When a screw-driven valve is shut, its nut has to come to a hard stop at the lower end of the spindle, so that a heavy hand on the wheel strains only the screw. The nut is threaded on over this end, so the stop is fitted afterwards. Distances run downward from the end of the thread.

- Spindle end: 11.97 mm diameter, 9 mm long, cross drilled at 4.5 mm for a hardened 4 x 18 mm pin, which is a press fit in the spindle.
- Nut: bronze, its flat underside meeting the stop at 0 mm. Its threaded hole opens to 16.6 mm.
- Room: a 20 mm bore in the stem, which moves up round the stop. Its floor comes to 11 mm when the valve is open.
- Load: 2.2 kN downward, at the end of any of 40,000 closings.
- Greased, in air, up to 130 °C.
- One per valve, 800 valves a year.

The nut pushes this collar off the end of the spindle, so everything goes through the cross pin. In double shear the 4 mm pin sees 2,200/(2 × 12.6) = 87 MPa, which a hardened pin takes easily.

The collar is a plain ring of 304, turned, with a 12 mm bore. An outside of 19 mm suits both neighbours. It covers the 18 mm pin and clears the stem's bore by 0.5 mm all round. It also reaches past the nut's 16.6 mm mouth, for a contact ring of π/4 × (19² − 16.6²) = 67 mm² and 33 MPa on the bronze. For that reason the upper edge is left sharp and only the lower one is chamfered.

The walls are 3.5 mm thick. The pin reaches 3 mm into each side and bears there with 2,200/(2 × 3 × 4) = 92 MPa, well under the yield of 304. At 9 mm high, the ring has the pin at its middle and stays 2 mm off the floor of the stem's bore.

CAD program (build123d, mm):

```python
"""Stop collar, upright as fitted: z = 0 is its lower end, 9 mm below the end of the thread."""

from math import cos, radians, sin
from build123d import *

STOP_D = 19
STOP_H = 9
SHAFT_D = 12
CROSS_PIN_D = 4
CROSS_PIN_ANGLE = 45


def polar(r, angle):
    return r * cos(radians(angle)), r * sin(radians(angle))


CROSS_PIN_WAY = (*polar(1, CROSS_PIN_ANGLE), 0)


def half_section(*corners):
    """The section that is revolved about z, from corners (diameter, z) or (diameter, z, chamfer)."""
    with BuildSketch(Plane.XZ) as sketch:
        Polygon(*[(d / 2, z) for d, z, *_ in corners], align=None)
        for d, z, size in (c for c in corners if len(c) == 3):
            chamfer(sketch.vertices().sort_by_distance((d / 2, z))[0], size)
    return sketch.sketch


STOP_SECTION = half_section((SHAFT_D, 0), (STOP_D, 0, 0.5), (STOP_D, STOP_H), (SHAFT_D, STOP_H))

with BuildPart() as collar:
    revolve(STOP_SECTION, Axis.Z)
    with Locations(Plane((0, 0, STOP_H / 2), z_dir=CROSS_PIN_WAY)):
        Hole(CROSS_PIN_D / 2)

result = collar.part
```
